Two ferrite slabs, 100 × 150 × 25.4 mm, face each other across a flat vacuum pocket 66 mm high and 185 long, and need a magnetic return path round it. Their backs are 120 mm apart, their centres at the pocket's middle, 92.5 mm behind its front edge. Each sends about 1.8 mWb of useful flux, and they attract each other with some 86 N. A steel plate, 105 × 120 × 8 mm, closes the path from 195 to 203 mm behind that edge; its screw heads reach 210.6. The 26 kg pump also stands upright on these pieces. Each slab's retaining plate, 2 mm thick, takes two M3 × 8 screws, 30 mm apart about the pocket's middle. All of it is baked at 250 °C in room air. 600 are needed yearly.

Flux leaves each slab both ways, so half of it, 0.9 mWb, passes any section. In 105 × 8 mm of mild steel that is 1.1 T, which leaves room for leakage before saturation.

A U bent from flat bar, 136 mm outside with an 8 mm inside radius, gives each slab an unbroken leg to lie on; a seam beneath it would be a gap in the magnetic path. The only joints are at the closing plate. The slabs' 86 N bends a leg by hundredths of a millimetre at most.

The legs are 224 mm long and pass the rear screw heads by 2.4 mm, so they serve as feet. Four M3 holes are tapped 7 mm deep in one edge, for the 6 mm of screw that gets there. Heat-resistant paint, put on after welding, keeps the steel from rusting.

CAD program (build123d, mm):

```python
"""Front yoke. Each leg is one unbroken seat for a magnet.

The solid's y = 0 is the outside of the U's back, 11 mm ahead of the pocket's front edge.
BOX_Y, MID_Y, YOKE_Y and YOKE_BACK count from the pump's inlet face instead.
"""

from build123d import *

PITCH = {3: 0.5, 4: 0.7, 5: 0.8, 6: 1}
BOX_Y = 86
POCKET_L = 185
SEAM_LAND = 15
BOX_L = POCKET_L + 2 * SEAM_LAND
MID_Y = BOX_Y + BOX_L / 2
LUG_H = 10
YOKE_Y = 90
YOKE_H = 136
YOKE_W, YOKE_T, YOKE_R = 105, 8, 8
YOKE_FOOT = 10  # the legs pass the rear screws' heads, and the pump stands on them inlet up
YOKE_BACK = MID_Y + POCKET_L / 2 + LUG_H + YOKE_T
YOKE_LEG = YOKE_BACK + YOKE_FOOT - YOKE_Y
KEEPER_PITCH = 30
KEEPER_TAP = 7
KEEPER_DRILL = 10
KEEPER_HOLES = [(i * (YOKE_H - YOKE_T) / 2, MID_Y - YOKE_Y + j * KEEPER_PITCH / 2, -YOKE_W / 2) for i in (-1, 1) for j in (-1, 1)]
UP = (Align.CENTER, Align.CENTER, Align.MIN)


def channel(width, first, second, t):
    """Middle line of a U with these outside sizes: its back lies on the x axis."""
    x = (width - t) / 2
    return [(-x, first), (-x, t / 2), (x, t / 2), (x, second)]


FRONT_YOKE = (channel(YOKE_H, YOKE_LEG, YOKE_LEG, YOKE_T), YOKE_T, YOKE_R, YOKE_W)


def folded(line, t, radius, width):
    """A strip bent along a middle line in x and y, its width centred on z = 0."""
    with BuildPart() as strip:
        with BuildLine() as middle:
            FilletPolyline(*line, radius=radius + t / 2)
        with BuildSketch(Plane(line[0], x_dir=(0, 0, 1), z_dir=Vector(line[1]) - Vector(line[0]))):
            Rectangle(width, t)
        sweep(path=middle.wire())
    return strip.part


with BuildPart() as yoke:
    add(folded(*FRONT_YOKE))
    with Locations(*KEEPER_HOLES):  # tapped M3
        Cylinder(3 / 2, KEEPER_TAP, align=UP, mode=Mode.SUBTRACT)
        Cylinder((3 - PITCH[3]) / 2, KEEPER_DRILL, align=UP, mode=Mode.SUBTRACT)

result = yoke.part
```
